The last part of a small robot arm: tools bolt to it, and the tool-roll drive turns it. Datum: the end of the drive's output ring, z = 0, with +Z toward the tool.
- Tool side: ISO 9409-1-25-4-M4, with a 31.5 boss, a 16 H7 pilot, four M4 threads on a 25 circle at 45°, and a 4 H7 pin hole on +X. The face is at z = 8.5.
- Drive: output ring 26.98 across; eight M2.5 threads on a 22.5 circle, at 15° to each side of X and Y; a 2 mm dowel at (4.95, -4.95), 2 proud. The fixed rim round it, 45 across, is at z = -2.
- A ring that slides over the boss needs a clear shoulder below z = 2.8.
- Tool wires may pass through a 9 mm hole. Until then a plug with an 11.6 head, 0.9 thick, closes it and must stay out of the pilot.
- Load: 1 kg, 70 beyond the face; 11 N m of twist at peak.
- 300 a year.

Two bolt patterns nearly on top of each other make this part: the drive's on 22.5 and the tool's on 25. I turn it from 6061-T6 and drill both from the tool side.

The two drive threads beside +X would run into the tool's pin hole, so I use the other six. Their heads sit in 5 mm counterbores, 5.5 deep, over a floor of 3. The wall left to the 16 pilot is 0.75, so the counterbores can't grow. At about 1,500 N a screw and a friction of 0.12, six screws hold 12 N m against the 11 of peak twist. That is thin, but 1 kg on the roll axis hardly asks for the peak.

The pilot is 4 deep. Below it a 12 mm counterbore, 1 deep, takes the plug's head, so the pilot stays free. The disc round the boss is 45 across and 4 thick. It stands 0.5 off the fixed rim, and its shoulder at z = 2.5 clears the ring.

The model, in build123d:

```python
"""Tool flange. The drive's output ring ends at z = 64 here, so take 64 off a height to get the brief's z."""

import math
from types import SimpleNamespace
from build123d import *

PEDESTAL_H = 97  # table to the J1 seam
SHOULDER_H = 139  # table to the J2 axis
J2_SEAM = 73  # from the J1 axis
J3_SEAM = 35  # from the J4 axis; the J5 seam lies as far from the J6 axis
J4_SEAM = 62  # from the J3 axis; the J6 seam lies as far from the J5 axis
SEAM = 0.5  # running gap between two links
CLEAR = {2: 2.4, 2.5: 2.9, 3: 3.4, 4: 4.5, 6: 6.6}
COUNTERBORE = {2: 4.2, 2.5: 5, 3: 6}
DOWEL = SimpleNamespace(d=2, length=6, deep=4, hole=2.1)  # clocks a part that a pilot centres
DOWEL_ROOM = DOWEL.length - DOWEL.deep + 0.5  # depth of a blind hole for its free end
PILOT_PLAY = 0.02  # off a spigot in its H7 bore
LEAD_IN = 0.3
REAM_ROOM = 0.6  # a blind reamed hole is drilled this much deeper
UP = (Align.CENTER, Align.CENTER, Align.MIN)


def circle(pcd, n, start=0.0):
    """n places on a bolt circle."""
    return [(pcd / 2 * math.cos(a), pcd / 2 * math.sin(a)) for a in (math.radians(start + 360 * k / n) for k in range(n))]


OUT_PROUD = 2  # the output ring stands out of the seam, and is the pilot of the next link
OUT_WIDE = 5  # of the output bearing's outer ring
WIRE_HOLE = 9  # in the floor of a link; the bus plugs pass it
TUBE_BEARING = SimpleNamespace(d=10, width=3, inner=7.2, outer=8.8)  # MR106: centres the output's encoder ring, and keeps the grease in
BUSH = SimpleNamespace(hole=8, bore=2.7, collar=9.6, thick=2.2, length=1.2, flare=0.8)  # grips the bus wires, which are 2.9 across as a bundle
SNAP_RING = SimpleNamespace(wire=0.8, groove=0.9, at=1.2, gap=2.5, recess=12.5)  # DIN 7993 A10, holds the wave generator against its thrust
BEARING = SimpleNamespace(d=15, seat=14.99, width=4, inner=11.6, outer=13.4, lip=13.6, boss=18)  # 6700, front seat N7
SPIGOT = 1.6  # length of the three spigots that centre the gear
TRENCH = SimpleNamespace(wall=1.3, fillet=1.5)  # in the motor housing, for the windings
BRAKE = SimpleNamespace(long=12, flange=1.5, pilot_h=1, hub=12.6, bore=13.6, disc=1.4)
ENCODER = SimpleNamespace(web=24, track=22.5, inner=16, hub=8, foot=-8.2, stop=-5, bearing=-1, back=0.4, web_end=1, face=2.2, gap=0.5)
CASE = SimpleNamespace(d=39.8, room=25, hole=BUSH.hole, wall=1.2, rim=29.5, stand=2, scallop=5, relief=8, flat=16.5, flat_long=8, tapped=5)  # the encoder housing
BOARD = SimpleNamespace(d=39.6, thick=1.2, bore=BUSH.hole, flat=15.5, m=2, screw=5, hole=2.2)
THROUGH_WAYS = [22.5 + 45 * k for k in range(8)]
LEAD_NOTCH = SimpleNamespace(wide=6, under=2.7)


def joint(**sizes):
    """A frame size: its sizes, and the stack of faces that follows from them."""
    j = SimpleNamespace(**sizes)
    j.body = j.d - 0.2  # all but the output bearing clears the seat
    j.room = j.d + 0.3  # bored; so thin an air gap lets the motor's heat into the link
    j.lip_bore = j.ring + 1
    j.head_z = j.m + 0.2
    j.through = circle(j.pcd, 8, THROUGH_WAYS[0])
    j.mount = circle(j.pcd, 8, THROUGH_WAYS[0] - 15)
    j.mount_dowel, j.stack_pin = ([spot] for spot in circle(j.pcd, 8, THROUGH_WAYS[0] + 15)[:2])
    j.out = [circle(j.out_pcd, 1, angle)[0] for angle in j.out_ways]
    j.cup_screws = circle(j.boss_pcd, 6)
    j.gear_z = j.lip + OUT_WIDE
    j.boss_z = j.gear_z + 2
    j.clamp_z = j.boss_z + j.clamp
    j.teeth_z = j.gear_z + j.cup - j.teeth
    j.cup_z = j.gear_z + j.cup
    j.snap_z = j.teeth_z + SNAP_RING.at
    j.bearing_z = j.cup_z - 0.5
    j.spigot_z = j.cup_z + 0.5
    j.motor_z = j.spigot_z + SPIGOT
    j.floor_z = j.bearing_z + BEARING.width
    j.trench_z = j.spigot_z + TRENCH.wall
    j.stack_z = j.trench_z + j.coil + 0.5
    j.stack_end = j.stack_z + j.stack
    j.plate_z = j.stack_end + j.coil + 1.5
    j.brake_z = j.plate_z + 1
    j.rear_z = j.brake_z - BEARING.width - 0.3
    j.flange_z = j.brake_z + BRAKE.flange
    j.brake_end = j.brake_z + BRAKE.long
    j.shaft_end = j.brake_end + ENCODER.stop
    j.journal_z = j.brake_end + ENCODER.bearing - TUBE_BEARING.width
    j.tube_end = j.brake_end + ENCODER.face
    j.ledge_z = j.brake_end + 0.3
    j.wall_z = j.brake_end + ENCODER.face + ENCODER.gap
    j.wall_end = j.wall_z + CASE.wall
    j.board_z = j.wall_end + CASE.stand
    j.board_end = j.board_z + BOARD.thick
    j.through_z = j.gear_z - DOWEL.deep + j.through_screw
    j.out_tapped = j.out_screw - j.out_floor - OUT_PROUD + 0.8  # where the threads in the output bearing end
    j.cup_tapped = j.clamp_z - j.cup_screw - 0.8
    j.winding = j.stator - 3
    j.coil_room = j.stator - 2
    j.notch_r = j.lead_r - LEAD_NOTCH.under
    return j


LARGE = joint(name="Large", size=14, series="high-torque", d=50, pcd=45, m=2.5, lip=4.5, mount_screw=6, through_screw=55,
              ring=35, out_pcd=29, out_ways=range(0, 360, 60), out_dowel=circle(29, 1, 270), out_m=3, out_screw=10, out_floor=4,
              cup=23.5, teeth=6, pitch_d=35.6, pilot=39, boss=24, boss_pcd=17, cup_m=4, cup_screw=10, clamp=1.5,
              stator=40, gap_d=25.5, stack=13, yoke=1.7, shoe=0.9, slot=5.5, slot_flank=78, slot_mouth=1.2, coil=2.8, lead_r=22.8, brake=37, disc=32,
              motor_nm=0.2, motor_peak=0.5, amps=2.7, brake_nm=0.25, gear_nm=10, gear_mean=14, gear_peak=36, rated=14, peak=28)
SMALL = joint(name="Small", size=11, series="standard", d=40, pcd=35.5, m=2, lip=4, mount_screw=6, through_screw=45,
              ring=27, out_pcd=22.5, out_ways=[90 * k + side for k in range(4) for side in (-15, 15)], out_dowel=circle(14, 1, 45), out_m=2.5, out_screw=6, out_floor=3,
              cup=19.5, teeth=5, pitch_d=28, pilot=30, boss=20, boss_pcd=14.5, cup_m=3, cup_screw=8, clamp=1.2,
              stator=30, gap_d=19.5, stack=8, yoke=1.4, shoe=0.6, slot=5.3, slot_flank=75, slot_mouth=1, coil=2.3, lead_r=18.3, brake=29.5, disc=25,
              motor_nm=0.09, motor_peak=0.2, amps=1.5, brake_nm=0.12, gear_nm=5, gear_mean=8.9, gear_peak=11, rated=6, peak=11)
SHOULDER = SimpleNamespace(j=LARGE, d=58, wall=5.2, leg=SHOULDER_H - PEDESTAL_H - SEAM, barrel=J2_SEAM, rim=((-20, 20), (-5, -4), (12, -13), (36, -19.5)))
ELBOW = SimpleNamespace(j=SMALL, d=45, wall=2.5, leg=J3_SEAM - SEAM, barrel=J4_SEAM, rim=((-15.5, 25), (-3, -3), (25, -15.5)))
SHOULDER.lanes = SimpleNamespace(high=17, power=(-7, -7), signal=(4, 4))
ELBOW.lanes = SimpleNamespace(high=3.5, power=(-7.5, -13.5), signal=(7.5, 12.5))
FLANGE = SimpleNamespace(thick=4, relief=0.3)
FLANGE_TOP = J4_SEAM + SEAM + FLANGE.thick
TOOL = SimpleNamespace(d=31.5, high=6, pilot=16, pilot_h=4, pcd=25, m=4, pin=4, screw=10)  # ISO 9409-1-25-4-M4
BLANK = SimpleNamespace(head=11.6, seat=12, thick=1, length=3, hollow=7, tab=1.5)  # the plug under the pilot's floor
TOOL_FACE = FLANGE_TOP + TOOL.high
TOOL_FLOOR = TOOL_FACE - TOOL.pilot_h
TOOL_HOLES = circle(TOOL.pcd, 4, 45)
TOOL_PIN = circle(TOOL.pcd, 1)


def outline(*corners):
    """The points of a turned outline from (diameter, z) corners; a third number is the chamfer there."""
    points = []
    for k, (d, z, *chamfered) in enumerate(corners):
        if not chamfered:
            points.append((d, z))
            continue
        for other in (corners[k - 1], corners[(k + 1) % len(corners)]):
            share = chamfered[0] / math.hypot((other[0] - d) / 2, other[1] - z)
            points.append((d + (other[0] - d) * share, z + (other[1] - z) * share))
    return points


def section(*corners):
    """The half section to revolve about z."""
    return Face(Wire.make_polygon([(d / 2, 0, z) for d, z in outline(*corners)]))


def holes(spots, d, z0, z1, mode=Mode.SUBTRACT):
    """Holes along z in the piece that is being built; with Mode.ADD, bosses."""
    with Locations(*[(x, y, min(z0, z1)) for x, y in spots]):
        Cylinder(d / 2, abs(z1 - z0), align=UP, mode=mode)


def output_face(j, frame, screws=None, dowel_end=None):
    """Pilot recess, screw holes, dowel hole and wire hole by which a link sits on a module's output."""
    floor = -OUT_PROUD - j.out_floor
    with Locations(frame):
        holes([(0, 0)], j.ring, -OUT_PROUD, 0)
        with Locations((0, 0, -SEAM - LEAD_IN)):
            Cone(j.ring / 2, j.ring / 2 + LEAD_IN, LEAD_IN, align=UP, mode=Mode.SUBTRACT)
        holes([(0, 0)], WIRE_HOLE, floor, 0)
        holes(screws or j.out, CLEAR[j.out_m], floor, 0)
        holes(j.out_dowel, DOWEL.hole, dowel_end or floor, 0)


def frame(origin, x, z):
    return Location(Plane(origin, x_dir=x, z_dir=z))


FLANGE_FOOT = frame((0, 0, J4_SEAM), (1, 0, 0), (0, 0, -1))
for corner in (SHOULDER, ELBOW):
    corner.foot = frame((0, corner.leg + SEAM, 0), (1, 0, 0), (0, 1, 0))
    corner.seat = frame((0, 0, corner.barrel), (-1, 0, 0), (0, 0, -1))
    corner.floor = corner.leg + SEAM - OUT_PROUD - corner.j.out_floor
FLANGE_BACK = J4_SEAM + SEAM
FLANGE_FLOOR = J4_SEAM + OUT_PROUD + SMALL.out_floor


def flange_disc(top=FLANGE_TOP):
    """From the wire hole over the pilot recess to the rim: the side that sits on a module's output."""
    recess = J4_SEAM + OUT_PROUD
    return ((WIRE_HOLE, recess), (SMALL.ring, recess), (SMALL.ring, FLANGE_BACK, LEAD_IN), (ELBOW.d, FLANGE_BACK, LEAD_IN), (ELBOW.d, top, LEAD_IN))


def tool_flange_outline():
    boss, seat = TOOL.d - PILOT_PLAY, TOOL_FLOOR - BLANK.thick
    return (*flange_disc(), (boss, FLANGE_TOP), (boss, TOOL_FACE, LEAD_IN), (TOOL.pilot, TOOL_FACE, LEAD_IN), (TOOL.pilot, TOOL_FLOOR),
            (BLANK.seat, TOOL_FLOOR), (BLANK.seat, seat), (WIRE_HOLE, seat))


TOOL_FLANGE_SCREWS = SMALL.out[2:]  # none beside the tool's pin; all lie outside the pilot

with BuildPart() as flange:
    revolve(section(*tool_flange_outline()))
    output_face(SMALL, FLANGE_FOOT, TOOL_FLANGE_SCREWS, -OUT_PROUD - DOWEL_ROOM)
    with Locations(FLANGE_FOOT):
        holes(TOOL_FLANGE_SCREWS, COUNTERBORE[SMALL.out_m], J4_SEAM - TOOL_FACE, J4_SEAM - FLANGE_FLOOR)
    holes(TOOL_HOLES, TOOL.m, FLANGE_BACK, TOOL_FACE)
    holes(TOOL_PIN, TOOL.pin, TOOL_FACE - TOOL.pin, TOOL_FACE)
    holes(TOOL_PIN, TOOL.pin - 0.2, TOOL_FACE - TOOL.pin - REAM_ROOM, TOOL_FACE)

result = flange.part
```
